- Upper end stop of a lift: it sits on the foot of a ball screw that rises without turning, and meets the underside of the turning nut.
- Ball screw: 80 mm outside, 64 mm bore. Below a shoulder, its foot is threaded M72 x 1.5. The foot is cut to this part's length, and there is room for 10 mm.
- Nut: flat lower face from 80.1 mm across outward.
- The part travels inside a plain bore of 88 mm and must not touch it.
- Load: up to 30 kN if the nut runs into it under power. The nut then drags it in the direction that unscrews it, at a friction of about 0.15.
- It must never work loose. The foot is soft enough to drill.
- One on each robot, 300 a year.

Friction alone can't hold this ring. At 30 kN the nut drags it with 0.15 x 41.4 mm x 30 kN = 186 N m, while the thread resists with about 177. So three radial spring pins, 3 mm across, lock it to the foot. Each takes 3.16 kN in single shear at a radius of 35.5 mm, or 337 N m together, enough even if the thread gave no friction at all.

The pins set the length. At 9 mm, their holes are centred 1.5 diameters from both faces. The holes have 0.5 mm chamfers, and the pins are driven that deep, so that nothing stands out toward the bore. The outside is 86 mm, which leaves 1 mm all round and, inside the edge's chamfer, a face 2.6 mm wide for the nut.

It is turned and threaded from tempered 42CrMo4 tube, which is strong yet still cuts, so no heat treatment can distort the thread. Two 3 mm holes on a 79 mm circle take a pin spanner.

The part in build123d (millimetres):

```python
"""Stop washer."""

import math
from build123d import *

UP = (0, 0, 1)
DOWN = (0, 0, -1)
RIGHT = (1, 0, 0)
BACK = (0, 1, 0)
ON_Z = (Align.CENTER, Align.CENTER, Align.MIN)


def polar(radius, angle):
    return radius * math.cos(math.radians(angle)), radius * math.sin(math.radians(angle))


def circle_of(across, count, start=0, centre=(0, 0)):
    """The places of a bolt circle."""
    return [(centre[0] + x, centre[1] + y) for x, y in (polar(across / 2, start + 360 * k / count) for k in range(count))]


SCREW_BORE = 64
STOP_WASHER, STOP_THREAD, STOP_PINS = (86, 9), (72, 1.5), circle_of(79, 2)
LOCK_PIN, LOCK_ANGLES, LOCK_MOUTH = (3, 10, 0.6), (30, 150, 270), 0.5  # ISO 8752 pins across the stop washer's thread: hole, length, wall; they lie as deep as the holes' chamfer


def outline(points):
    """A face within corners (x, y), or (x, y, radius) where they are round."""
    runs = []
    for before, here, after in zip([points[-1], *points], points, [*points[1:], points[0]]):
        p = Vector(*here[:2])
        u, v = (Vector(*before[:2]) - p).normalized(), (Vector(*after[:2]) - p).normalized()
        r, half = (*here, 0)[2], math.radians(u.get_angle(v)) / 2
        runs.append([p + u * r / math.tan(half), p + (u + v).normalized() * (r / math.sin(half) - r), p + v * r / math.tan(half)] if r else [p])
    edges = []
    for run, following in zip(runs, [*runs[1:], runs[0]]):
        edges += [Edge.make_three_point_arc(*run)] if len(run) == 3 else []
        edges += [Edge.make_line(run[-1], following[0])] if (run[-1] - following[0]).length > 1e-6 else []
    face = Face(Wire(edges))
    return face if face.normal_at().Z > 0 else -face


def chamfered(profile):
    """A turned profile of (r, z), or (r, z, chamfer), with its chamfers as corners."""
    points = []
    for before, here, after in zip([profile[-1], *profile], profile, [*profile[1:], profile[0]]):
        p, size = Vector(*here[:2]), (*here, 0)[2]
        points += [tuple(p + (Vector(*q[:2]) - p).normalized() * size)[:2] for q in (before, after)] if size else [here[:2]]
    return points


def section(profile):
    """A turned profile, ready to revolve about z."""
    return Plane.XZ * outline(chamfered(profile))


def ring(inside, outside, low, high, edge=0):
    """The profile of a plain ring."""
    return [(inside / 2, low, edge), (outside / 2, low, edge), (outside / 2, high, edge), (inside / 2, high, edge)]


def aim(at, way, across=None):
    """The place at a point whose z axis runs that way."""
    return Plane(origin=at, z_dir=way, x_dir=across or (BACK if way[0] else RIGHT)).location


def drill(spots, d, depth, way=DOWN, point=0):
    """Holes from the spots, that way, in the piece being built; a blind one ends in a point of that angle."""
    with Locations(*[aim(spot, way) for spot in spots]):
        Cylinder(d / 2, depth, align=ON_Z, mode=Mode.SUBTRACT)
        if point:
            with Locations((0, 0, depth)):
                Cone(d / 2, 0, d / 2 / math.tan(math.radians(point / 2)), align=ON_Z, mode=Mode.SUBTRACT)


def at_z(spots, z):
    return [(x, y, z) for x, y in spots]


STOP_RING = ring(STOP_THREAD[0], STOP_WASHER[0], 0, STOP_WASHER[1], 0.3)
LOCK_HOLES = [Plane(origin=(*polar(STOP_WASHER[0] / 2, angle), STOP_WASHER[1] / 2), x_dir=UP, z_dir=(*polar(1, angle), 0)) for angle in LOCK_ANGLES]
LOCK_DEPTH = (STOP_WASHER[0] - SCREW_BORE) / 2 + 1

with BuildPart() as part:
    revolve(section(STOP_RING), Axis.Z)
    drill(at_z(STOP_PINS, 0), 3, STOP_WASHER[1], UP)  # for a pin spanner
    with Locations(*LOCK_HOLES):
        CounterSinkHole(LOCK_PIN[0] / 2, LOCK_PIN[0] / 2 + LOCK_MOUTH, LOCK_DEPTH, counter_sink_angle=90)

result = part.part
```
